A harvester head tilts on two short pivots, one a side, each joining the crane's link to the frame. Depths run inward from the frame plate's outer face.
- Frame plate 0 to 9.5 mm; link sleeve 10.5 to 29.6 mm; inner lug 30.5 to 40 mm. All are bored 35 mm.
- A collar on the outer face, 7.9 mm high, has an opening 51 mm across with flats 36.6 mm apart.
- A 48 mm retaining cap with an M10 countersunk screw closes the inner end.
- The link swings 113° under up to 40 kN: jerks of the loaded head plus one tilt cylinder's push.
- Grease must reach the sleeve from outside, through an M8 × 1 nipple.
- The pin must be removable after years in mud.
- 120 a year.

The sleeve turns under load, so the pin needs a hard surface on a tough core: 42CrMo4, turned and hardened. At 34.9 mm it has 0.1 mm to run in. The 40 kN gives 60 MPa on the sleeve and about 23 MPa in shear at the inner plane, where the cap's thread hollows the pin.

The head is 50 mm across with flats at 36 mm, so the collar keeps it from turning. The shank is 40.5 mm long, which leaves the cap 0.5 mm of float.

Grease enters through the M8 × 1 thread in the head, follows a 4 mm hole, and leaves sideways 20 mm down, at the sleeve's middle. With the nipple out, the same thread takes a puller. In so short a pin, the drilling for the M10 thread meets the grease way. The cap screw therefore needs thread locker as a seal.

The part in CadQuery (millimetres):

```python
"""Tilt pin. z = 0 is the frame plate's outer face and z points outward, so depths are negative here."""

import math
import cadquery as cq

LEAD = 0.8
PLAY = 0.1
HALF = 230
TILT_LUG_Y = 190
BIG = (35, 50, 36)
HEAD_HIGH = 8
GREASE_WAY = (24, 20)
UNDERCUT = (0.6, 0.3, 2.5)  # DIN 509 E: radius, depth, width
END_PLAY = 0.5
PIN_LONG = HALF - TILT_LUG_Y + END_PLAY


def tapped(d, deep, pitch, z, way, mouth=0, tip=140):
    """A blind thread, going in from z along way (1 is up, -1 is down), drilled three pitches deeper."""
    core, floor = (d - pitch) / 2, deep + 3 * pitch
    start = [(mouth / 2, 0), (d / 2, (mouth - d) / 2 * math.sqrt(3))] if mouth else [(d / 2, 0)]
    points = [
        (0, 0),
        *start,
        (d / 2, deep),
        (core, deep),
        (core, floor),
        (0, floor + core / math.tan(math.radians(tip / 2))),
    ]
    return (
        cq.Workplane("XZ")
        .polyline([(r, z + way * depth) for r, depth in points])
        .close()
        .revolve(360, (0, 0, 0), (0, 1, 0))
    )


def make_tilt_pin():
    """A hardened pin. Its head has two flats and a thread for a puller; its far end is tapped."""
    r, head = (BIG[0] - PLAY) / 2, BIG[1] / 2
    corner, deep, wide = UNDERCUT
    neck = r - deep
    bend = corner * (1 - math.sqrt(0.5))

    pin = (
        cq.Workplane("XZ")
        .moveTo(0, -PIN_LONG)
        .lineTo(r - 1, -PIN_LONG)
        .lineTo(r, 1 - PIN_LONG)
        .lineTo(r, -wide)
        .lineTo(neck, deep / math.tan(math.radians(15)) - wide)
        .lineTo(neck, -corner)
        .threePointArc((neck + bend, -bend), (neck + corner, 0))
        .lineTo(head, 0)
        .lineTo(head, HEAD_HIGH - LEAD)
        .lineTo(head - LEAD, HEAD_HIGH)
        .lineTo(0, HEAD_HIGH)
        .close()
        .revolve(360, (0, 0, 0), (0, 1, 0))
    )

    flat_wide = head + 1 - BIG[2] / 2
    flat_x = (BIG[2] + flat_wide) / 2
    flats = (
        cq.Workplane("XY")
        .pushPoints([(-flat_x, 0), (flat_x, 0)])
        .rect(flat_wide, 2 * head)
        .extrude(HEAD_HIGH)
    )
    pin = pin.cut(flats)

    pin = pin.cut(tapped(10, 18, 1.5, -PIN_LONG, 1, mouth=12))
    pin = pin.cut(tapped(8, 8, 1, HEAD_HIGH, -1))

    # grease way
    pin = pin.cut(cq.Workplane("XY").circle(2).extrude(-GREASE_WAY[0]))
    pin = pin.cut(cq.Workplane("XZ", origin=(0, 0, -GREASE_WAY[1])).circle(2).extrude(-BIG[0] / 2))
    return pin


result = make_tilt_pin()
```
